Six identical members tie the left and right sides of a small robot's frame together, four at the base and two at the top. At twenty robots a year that makes 120.

The side tubes are mild steel, 20 mm square with 1.5 mm walls, and their inner faces are 346 mm apart. The member's top and bottom must be flush with them: sheet lies on the upper side and, at two of the members, a 4 mm castor plate on the lower.

Worst load: the castor hits a sill and puts 320 N vertically on the middle of one member. The robot works indoors and is wiped daily with disinfectant, so the joints must leave no open crevice.

The flush faces fix the height at 20 mm, so I use the same 20 x 20 x 1.5 mm S235 tube as the sides. It is sawn square to 346 mm and needs no end preparation.

At mid-length the load gives 320 × 0.346 / 4 = 28 N m. On a section modulus of about 580 mm³ that is roughly 50 MPa, far below the 235 MPa yield. Solid bar would only add mass.

To close the crevices, the ends are welded all round to the side tubes. That seals the air inside, and as it heats it would blow through the last of the weld. One 3 mm hole in one wall, at mid-length, lets it out. It faces down, except at the two castor members: there the plate would cover it, so the rail is given a quarter turn and its hole faces the other castor member. There are no other holes, so any rail fits any of the six places.

CAD program (build123d, mm):

```python
"""Cross rail."""

from build123d import *

UP = (Align.CENTER, Align.CENTER, Align.MIN)
VENT = 3
TUBE, TUBE_WALL, TUBE_R = 20, 1.5, 3
FRAME = 386
SPAN = FRAME - 2 * TUBE


def square_tube(length, *rows):
    """Frame tube along Z. Each row is (wall, diameter, places along the tube): holes through that one wall."""
    with BuildPart() as tube:
        with BuildSketch():
            RectangleRounded(TUBE, TUBE, TUBE_R)
            RectangleRounded(TUBE - 2 * TUBE_WALL, TUBE - 2 * TUBE_WALL, TUBE_R - TUBE_WALL, mode=Mode.SUBTRACT)
        extrude(amount=length / 2, both=True)
        for wall, d, places in rows:
            with Locations(*[Plane((0, 0, z), z_dir=wall).location for z in places]):
                Cylinder(d / 2, TUBE, align=UP, mode=Mode.SUBTRACT)
    return tube.part


CROSS_RAIL_HOLES = [((0, -1, 0), VENT, (0,))]

result = square_tube(SPAN, *CROSS_RAIL_HOLES)
```
